- Purpose: ties the lower ends of two upright walls together, so that both share a side blow.
- Datum: middle of the lower edge, on the face toward the walls.
- Walls: 10 mm thick, outer faces 156 mm apart, inner faces 136 mm apart. Their ends butt against the datum face and their lower edges are level with the datum.
- A sliding plate passes 2.5 mm inside the datum face, between the walls. Nothing may stand out there.
- Upward, the next brace begins at 145 mm.
- Load: 10 kN across the frame enters one wall 31 mm up, and half of it must reach the other wall. Each corner also takes about 100 N·m.
- Quantity: 500 a year, for indoor use.

With a slider 2.5 mm away, the joint has to be made from outside. The plate therefore covers the full 156 mm, over both walls' ends. A 5 mm bevel along each upright edge of its inner face forms the groove for a corner weld. The other 5 mm of each wall's end still butts flat and locates the plate.

I cut it by laser from the same 10 mm S355 as the walls and mill the bevels. At 65 mm high it works as a deep beam: 100,000 N·mm / (10 × 65² / 6) = 14 MPa. The height is there for stiffness and weld length. The weld's top end remains the weak spot, because the wall starts to bend freely just above it. The two lower corners are cut off by 5 mm.

CAD program (CadQuery, mm):

```python
"""End plate, drawn lying on its datum face: Y is up, and Z points away from the walls."""

import cadquery as cq

PLATE = 10
BODY_WIDTH = 156
END_HEIGHT = 65
END_CORNER = 5
WELD_BEVEL = 5  # the groove for the corner weld; its bead is left out
ON_BASE = (True, False, False)

blank = cq.Workplane("XY").box(BODY_WIDTH, END_HEIGHT, PLATE, centered=ON_BASE)
outline = blank.edges("|Z and <Y").chamfer(END_CORNER)
bevelled = blank.edges("|Y and <Z").chamfer(WELD_BEVEL)
plate = outline.intersect(bevelled)

result = plate
```
